- Holds a hydraulic shock absorber that stops a falling robot arm. Datum: the absorber's axis, with lengths counted back from its plunger tip.
- Absorber: threaded M25 x 1.5 from 50 to 185 mm behind the tip; set by screwing, then locked by a nut 32 mm across flats and 8 mm thick.
- Side plate: flat face parallel to the axis, 57 mm from it.
- Plate's holes: in a row 32 mm to one side of the axis, centred 110 mm behind the tip. M8 threads at ±10 mm along the row, 14 mm deep; 6 mm dowels at ±23 mm, 8 mm proud.
- Room along the axis: 65 to 170 mm behind the tip.
- Load: 4.6 kN along the axis, in rare blows.
- Front and rear plates face each other, so left- and right-handed places occur; one piece should serve both.
- 160 a year.

A blow of 4.6 kN at 57 mm from the plate tries to tip the holder with 262 Nm. I make it 60 mm long. Tipping about the foot's end, the farther M8 screw takes about 5.2 kN, well within its preload.

It is milled from 6061 with one constant outline. A round barrel of 18 mm radius leaves 5.5 mm of wall around the M25 thread, and a web runs from it to a foot 13 mm thick. With M8 x 25 screws, 12 mm enters the plate. The screws' row lies 32 mm to the side, so a key passes the barrel freely. A 5.5 mm radius eases the corner between web and foot.

One dowel has a round hole and the other a slot along the row. Barrel and foot are symmetrical end to end, and the thread runs right through, so the piece can be turned round to serve either hand.

CAD program (FreeCAD, mm):

```python
"""Absorber holder. The absorber runs along z, and the foot lies on a plate toward +x. The origin is on the absorber's axis in the holder's middle, 110 mm behind the plunger's tip. It goes on either way round, so that one piece serves left- and right-handed places."""

import math
import FreeCAD as App
import Part
from FreeCAD import Vector

TUBE_W = 133
CLEARANCE = {5: 5.5, 6: 6.6, 8: 9}
LEAD = 0.4  # lead-in of threads and dowel holes
ROUND_EDGE = 2
COVE = 5.5
DOWEL, DOWEL_L = 6, 16
DOWEL_DEPTH = DOWEL_L / 2 + 0.5
DOWEL_SLOT = 1  # of a pair of dowels, the first stands in a slot that is H7 wide and so much longer
HEAD_W = 208
PLATE_T = 18
INNER_W = HEAD_W - PLATE_T
ABSORBER_D = 25
HOLDER_L = 60
HOLDER_R = 18
HOLDER_FOOT, HOLDER_T, HOLDER_RISE = (12, 42), 13, 32  # the foot's edges and its row of holes, above the absorber's axis
HOLDER_SCREWS = (-10, 10)
HOLDER_DOWELS = (-23, 23)
X, Z = Vector(1, 0, 0), Vector(0, 0, 1)


def drilled(solid, place, inward, d, depth):
    return solid.cut(Part.makeCylinder(d / 2, depth, place, inward))


def seat(solid, place, inward, d, depth, lead=LEAD):
    """A hole with a lead-in."""
    solid = drilled(solid, place, inward, d, depth)
    return solid.cut(Part.makeCone(d / 2 + lead, d / 2, lead, place, inward))


def dowelled(solid, place, inward, d, depth):
    solid = seat(solid, place, inward, d, depth)
    return drilled(solid, place, inward, d - 0.2, depth + 1)


def dowel_slot(place, d, depth):
    """A slot along z with a lead-in, sunk from a face toward +x."""
    centre = place + Z * (DOWEL_SLOT / 2)
    section = [(0, 0), (0, d / 2 + LEAD), (-LEAD, d / 2), (-depth, d / 2), (-depth, 0), (0, 0)]
    profile = Part.Face(Part.makePolygon([centre + Vector(x, y, 0) for x, y in section]))
    end = profile.revolve(centre, X, 180)
    side = profile.extrude(Z * -DOWEL_SLOT)
    others = [piece.rotated(place, X, 180) for piece in (end, side)]
    return end.multiFuse([side] + others).removeSplitter()


def slot_and_hole(solid, places, inward, d, depth):
    """For two dowels: the round hole places the piece, and the slot only keeps it from turning."""
    solid = solid.cut(dowel_slot(places[0], d, depth))
    return dowelled(solid, places[1], inward, d, depth)


HOLDER_H = INNER_W - TUBE_W
HOLDER_SCREW_PLACES, HOLDER_DOWEL_PLACES = ([Vector(HOLDER_H, HOLDER_RISE, z) for z in row] for row in (HOLDER_SCREWS, HOLDER_DOWELS))


def holder_outline():
    (low, high), flange = HOLDER_FOOT, HOLDER_H - HOLDER_T

    def point(x, y, r=0, angle=0):
        a = math.radians(angle)
        return Vector(x + r * math.cos(a), y + r * math.sin(a), -HOLDER_L / 2)

    # where the line from the foot's low edge touches the round
    touch = math.degrees(math.atan2(low, HOLDER_H) - math.acos(HOLDER_R / math.hypot(HOLDER_H, low)))
    start = point(0, 0, HOLDER_R, touch)
    foot_low, foot_high = point(HOLDER_H, low), point(HOLDER_H, high)
    edge = (flange + ROUND_EDGE, high - ROUND_EDGE, ROUND_EDGE)
    edge_start, edge_middle, edge_end = (point(*edge, angle) for angle in (90, 135, 180))
    cove = (flange - COVE, HOLDER_R + COVE, COVE)
    cove_start, cove_middle, cove_end = (point(*cove, angle) for angle in (0, -45, -90))
    round_start = point(0, HOLDER_R)
    curves = [
        Part.LineSegment(start, foot_low),
        Part.LineSegment(foot_low, foot_high),
        Part.LineSegment(foot_high, edge_start),
        Part.Arc(edge_start, edge_middle, edge_end),
        Part.LineSegment(edge_end, cove_start),
        Part.Arc(cove_start, cove_middle, cove_end),
        Part.LineSegment(cove_end, round_start),
        Part.Arc(round_start, point(-HOLDER_R, 0), start),
    ]
    return Part.Face(Part.Wire([curve.toShape() for curve in curves]))


holder = holder_outline().extrude(Z * HOLDER_L)
for side in (1, -1):
    holder = seat(holder, Z * (side * HOLDER_L / 2), Z * -side, ABSORBER_D, HOLDER_L / 2)
for place in HOLDER_SCREW_PLACES:
    holder = drilled(holder, place, X * -1, CLEARANCE[8], HOLDER_T)
holder = slot_and_hole(holder, HOLDER_DOWEL_PLACES, X * -1, DOWEL, DOWEL_DEPTH)

result = holder
Part.show(result)
```
